Please design the pin that joins a hydraulic cylinder's eye to its two lugs. A rig takes eleven, so this is 660 a year.

The eye is 40 mm wide, with a greased, hardened bush of 30 mm bore. It sits between two 15 mm lugs that stand 41 mm apart, also bored 30 mm. One lug has an M6 thread 24 mm from the pin's axis, on its outer face. The pin must turn only in the eye, never in the lugs, and must come out with hand tools.

Grease has to reach the middle of the eye from outside, through a standard M10 x 1 nipple. The largest cylinder pushes with 116 kN at its relief pressure. Dust and mud are constant.

The pin bends between the lugs and wears in the eye, so it is turned from 42CrMo4 and its shank induction hardened and ground to 29.92 mm.

A 62 x 5 mm head lies on the tapped lug and has a 6.6 mm hole at 24 mm radius; one M6 screw there stops the pin turning. Past the 71 mm grip, a groove of 28.6 mm takes a standard circlip, with 0.5 mm of end play.

The nipple screws into the head. A 9 mm drilling leads to a 5 mm cross hole at the middle of the eye. That is also the weakest section: 58 kN x 18 mm is about 1,040 N m, and with the cross hole turned toward the load it leaves 1,880 mm³, or some 550 MPa. Quenched and tempered, the steel yields at about 650, so the margin at relief is small but real.

The model, in OpenSCAD:

```openscad
// Cylinder pin.

$fn = 96;
eps = 0.01;

LUG_T = 15;
CLEAR = 6.6;  // clearance hole
POINT = 0.3;  // a twist drill's point, in diameters
PIN_PLAY = 0.08;
END_PLAY = 0.5;
// the nipple's thread, the way down the pin and the way across it
NIPPLE_DEPTH = 10;
GREASE_D = 9;
GREASE_OUT = 5;
RAM_PIN_D = 30;
LUG_GAP = 41;
// a screw holds each cylinder pin to its lug, so that it turns in the eye's greased bush only
RAM_PIN_HEAD_D = 62;
RAM_PIN_HEAD_T = 5;
RAM_KEEPER_R = 24;
RAM_GRIP = LUG_GAP + 2 * LUG_T;
// DIN 471: groove, groove's width
CIRCLIP_GROOVE = 28.6;
CIRCLIP_WIDTH = 1.6;
GREASE_NIPPLE_D = 10;  // thread, major diameter

// A round piece, from the (diameter, height) pairs of half its section.
module turned(points) {
    rotate_extrude()
        polygon([for (p = points) [p[0] / 2, p[1]]]);
}

// From a nipple in the pin's head, along it and out on both sides
module grease_way(mouth, outlet) {
    bottom = outlet - 4;
    turned([
        [0, mouth + eps], [GREASE_NIPPLE_D, mouth + eps],
        [GREASE_NIPPLE_D, mouth - NIPPLE_DEPTH], [GREASE_D, mouth - NIPPLE_DEPTH],
        [GREASE_D, bottom], [0, bottom - POINT * GREASE_D]
    ]);
    translate([0, 0, outlet])
        rotate([90, 0, 0])
            cylinder(d = GREASE_OUT, h = RAM_PIN_D + 2, center = true);
}

// A headed pin with a groove for a DIN 471 circlip.
module clip_pin(d, grip, head_d, head_t, groove, width) {
    shank = d - PIN_PLAY;
    start = -grip - END_PLAY;
    end = start - width - 5;
    turned([
        [0, head_t], [head_d - 2, head_t], [head_d, head_t - 1], [head_d, 0],
        [shank, 0], [shank, start], [groove, start], [groove, start - width],
        [shank, start - width], [shank, end + 1], [shank - 2, end], [0, end]
    ]);
}

module eye_pin(grip) {
    difference() {
        clip_pin(RAM_PIN_D, grip, RAM_PIN_HEAD_D, RAM_PIN_HEAD_T, CIRCLIP_GROOVE, CIRCLIP_WIDTH);
        translate([0, RAM_KEEPER_R, -eps])
            cylinder(d = CLEAR, h = RAM_PIN_HEAD_T + 2 * eps);
        grease_way(RAM_PIN_HEAD_T, -grip / 2);
    }
}

eye_pin(RAM_GRIP);
```
